- Job: keep rain that runs in under the hood's left edge out of an electronics bay, and carry a foam tape that seals against the hood.
- Datum: x from the machine's centreline, y rearward from the front axle, z from the ground; mm.
- Hood: 2 mm sheet with a chamfer along its edge. Its outer surface runs from a crease at x 110 (front y -304, knee z 370, top z 542) to a rim at x 155 (front y -266, knee z 352, top z 498). The part between knee and top slopes at 46°.
- Side plate of the steel body: inner face at x 154, top edge at z 492.
- Wheel cover: bolted to the side plate's outer face, x 157; its top edge stands at about z 495, 3 mm above the plate's, and is the gutter's outer wall.
- The seal must run from a bulkhead at y 80 forward and down to the floor at z 220.
- Tape: 10 wide, 6 thick, to be squeezed to 4.
- An electronics plate 280 wide slides in from the front, between this part and its opposite.
- Outdoors, wet; no load but the tape's. 40 a year.

The tape sets the position: the lip's upper face must lie 4 mm under the hood's inner surface all the way, so it follows the hood's three chamfer planes. That makes one narrow strip with two bends, one at the knee and one at the brow.

I cut it from 2 mm S235 and bend it at a 2 mm inside radius. It is seam welded to the side plate, so no water gets behind it, and powder coated with the body.

The strip starts at the plate's inner face, x 154, and ends at x 143. On the top chamfer, which falls at 44°, those 11 mm give a face about 15 mm wide, enough for the 10 mm tape. The inner edge stands about 11 mm higher than the outer one, so water runs back toward the side plate. Its lower corner, at x 141.6, also leaves the 280 mm electronics plate 1.6 mm a side.

The part in CadQuery (millimetres):

```python
"""Left rain lip. Reaches up under the hood's edge. With the side plate and the wheel cover it forms a gutter that drains to both ends."""

import math
import cadquery as cq

AFT = (0, 1, 0)
UP = (0, 0, 1)
SKIN = 2
PLATE = 3
FOAM_GAP = 4
SLOPE = 46
CHIN_Z = 209
NOSE, NOSE_HALF = (-304, 370, 542), 110
RIM, RIM_HALF = (-266, 352, 498), 155  # the hood's lower edge
TUB_HALF = 157
TUB_IN = TUB_HALF - PLATE
LIP_X = 143
FLOOR_Z = 220
BULKHEAD_Y = 80


def brow(profile):
    """y at which a profile's slope reaches its top."""
    front, knee, top = profile
    return front + (top - knee) / math.tan(math.radians(SLOPE))


def ridge(profile, x):
    """Chin, knee and brow of a profile that stands at x."""
    return [
        cq.Vector(x, profile[0], CHIN_Z),
        cq.Vector(x, profile[0], profile[1]),
        cq.Vector(x, brow(profile), profile[2]),
    ]


def slope_way(angle):
    return cq.Vector(0, math.cos(math.radians(angle)), math.sin(math.radians(angle)))


def under_chamfer(a, b, way, depth):
    """Normal and distance from the origin of the plane that lies depth under a chamfer of the hood."""
    normal = (b - a).cross(way).normalized()
    return normal, normal.dot(a) - depth


def meet(first, second, x):
    """Point at x on the line where two planes meet."""
    (m, d), (n, e) = first, second
    d, e = d - m.x * x, e - n.x * x
    det = m.y * n.z - m.z * n.y
    return cq.Vector(x, (d * n.z - e * m.z) / det, (m.y * e - n.y * d) / det)


def set_back(corner, far, along, back):
    """Point on the edge from corner to far that lies back from the bend line through corner."""
    way = (far - corner).normalized()
    return corner + way * (back / way.cross(along).Length)


# Sloping and front chamfers and top, from the bulkhead down to the floor
crease, edge = ridge(NOSE, NOSE_HALF), ridge(RIM, RIM_HALF)
ways = [cq.Vector(UP), slope_way(SLOPE), cq.Vector(AFT)]
front, slope, top = [
    under_chamfer(a, b, way, SKIN + FOAM_GAP) for a, b, way in zip(crease, edge, ways)
]
planes = [(cq.Vector(AFT), BULKHEAD_Y), top, slope, front, (cq.Vector(UP), FLOOR_Z)]
stations = [
    [meet(m, n, x) for x in (LIP_X, TUB_IN)] for m, n in zip(planes, planes[1:])
]
normals = [top[0], slope[0], front[0]]
panels = [[a, b] for a, b in zip(stations, stations[1:])]
solids = []

# Bends, with an inside radius of SKIN
for k in range(2):
    a, b = stations[k + 1]
    along = (b - a).normalized()
    out = along.cross(normals[k])
    angle = normals[k].getAngle(normals[k + 1])
    back = 2 * SKIN * math.tan(angle / 2)

    upper = [set_back(p, far, along, back) for p, far in zip(stations[k + 1], stations[k])]
    lower = [set_back(p, far, along, back) for p, far in zip(stations[k + 1], stations[k + 2])]
    panels[k][1], panels[k + 1][0] = upper, lower

    # the bend is square to its axis and spans what both panels share
    low = max(0, (upper[0] - a).dot(along), (lower[0] - a).dot(along))
    high = min((b - a).Length, (upper[1] - a).dot(along), (lower[1] - a).dot(along))
    section = cq.Plane(origin=a - out * back + along * low, xDir=along, normal=out * -1)
    bend = (
        cq.Workplane(section)
        .rect(high - low, SKIN, centered=False)
        .revolve(math.degrees(angle), (0, 2 * SKIN), (1, 2 * SKIN))
    )
    solids.append(bend.val())

# Flat panels
for (start, end), normal in zip(panels, normals):
    rim = cq.Wire.makePolygon([start[0], start[1], end[1], end[0]], close=True)
    solids.append(cq.Solid.extrudeLinear(rim, [], normal * -SKIN))

lip = cq.Workplane().newObject(solids).combine()

result = lip
```
